We need the plate that holds one end of a suspension rocker's pin under a 5 t cart. Take the pin's axis as datum, heights upward.

- The 50 mm pin slides by hand through two such plates, always from the same side. On the first, a keeper takes two M10 screws, 45 mm either side of the axis, level with it.
- Two steel box beams flank the plate. Their facing walls stand 132.5 mm either side of the axis and run from 90 to 270 mm up, with 10 mm corner radii.
- Leads pass through at 165 mm up, in push-in bushes for a 44 mm bore. One enters from each face and reaches 12 mm in.
- Shim rings of 62 mm outside diameter bear on the inner face.

Preloaded springs pull the pin down with 49 kN per plate when the cart is lifted. A skidding wheel pushes 17 kN along the pin. Dusty, sometimes damp. 240 a year.

The plate hangs between two beams, so it is welded to their facing walls: 265 mm wide, with 160 mm of flat wall on each. It stops at 260 mm, below the beams' corner radius.

Thrust along the pin sets the thickness. At the beams' underside 17 kN × 90 mm bends the plate: 1.53 kN m over 265 × 25² / 6 gives 55 MPa. A 12 mm plate would see 240. The 25 mm also holds two 12 mm bushes end to end.

The downward pull is easy. Beside the bore and the two screw holes about 1,630 mm² remains, so 49 kN gives 30 MPa. Below the pin the outline is a 55 mm radius, and straight flanks widen it to the beams.

S355 plate is plasma-cut, then bored 50.2 mm with a 1 mm lead-in on the face where the pin enters, and tapped M10.

CAD program (FreeCAD, mm):

```python
"""Rocker hanger. Drawn about the pin, y up. Both hangers are set on a mandrel with a distance tube while they are welded in."""

import math
import FreeCAD as App
import Part
from FreeCAD import Vector

LENGTH = 2300  # the deck is square
DECK_Z = 450
SKIN = 2.5  # band and skirts
COVER_T = 5  # border and inlay
HALF = LENGTH / 2
FACE = HALF - SKIN  # outer face of the frame
STATION_Y = 650
DECK_T = 10
BEAM_H = 180
EDGE_W = 80
BEAM_W = 100
BEAM_R = 10
BEAM_TOP = DECK_Z - COVER_T - DECK_T
BEAM_BOTTOM = BEAM_TOP - BEAM_H
INNER = FACE - EDGE_W
BAY_HALF = INNER - STATION_Y
BAY_Y = STATION_Y - BAY_HALF - BEAM_W / 2
PIVOT_Z = 165
PIN_D = 50
PIN_PLAY = 0.2
HANGER_T, HANGER_R, HANGER_WAY, HANGER_WAY_Z = 25, 55, 44, 330
KEEPER_HOLE = 45


def polar(r, angle):
    return Vector(r * math.cos(math.radians(angle)), r * math.sin(math.radians(angle)), 0)


def circle_of(r, count):
    return [polar(r, 360 * k / count) for k in range(count)]


KEEPER_SCREWS = circle_of(KEEPER_HOLE, 2)


def bore(shape, d, low, high, at=(Vector(0, 0, 0),)):
    """Upright round holes between two heights."""
    return shape.cut([Part.makeCylinder(d / 2, high - low, p + Vector(0, 0, low)) for p in at])


def lead_in(shape, d, z, size):
    """A chamfer at the mouth of a hole in a face that looks up."""
    return shape.cut(Part.makeCone(d / 2, d / 2 + size, size, Vector(0, 0, z - size)))


half, low, high = BAY_Y - BEAM_W / 2, BEAM_BOTTOM - PIVOT_Z, BEAM_TOP - BEAM_R - PIVOT_Z
right, left = polar(HANGER_R, -35), polar(HANGER_R, 215)
outline = Part.makePolygon([
    right,
    Vector(half, low, 0),
    Vector(half, high, 0),
    Vector(-half, high, 0),
    Vector(-half, low, 0),
    left,
])
arc = Part.Arc(left, Vector(0, -HANGER_R, 0), right).toShape()
hanger = Part.Face(Part.Wire(outline.Edges + [arc])).extrude(Vector(0, 0, HANGER_T))
hanger = bore(hanger, PIN_D + PIN_PLAY, 0, HANGER_T)
hanger = lead_in(hanger, PIN_D + PIN_PLAY, HANGER_T, 1)
hanger = bore(hanger, HANGER_WAY, 0, HANGER_T, [Vector(0, HANGER_WAY_Z - PIVOT_Z, 0)])  # the end's leads pass over the rocker here
hanger = bore(hanger, 10, 0, HANGER_T, KEEPER_SCREWS)

result = hanger
Part.show(result)
```
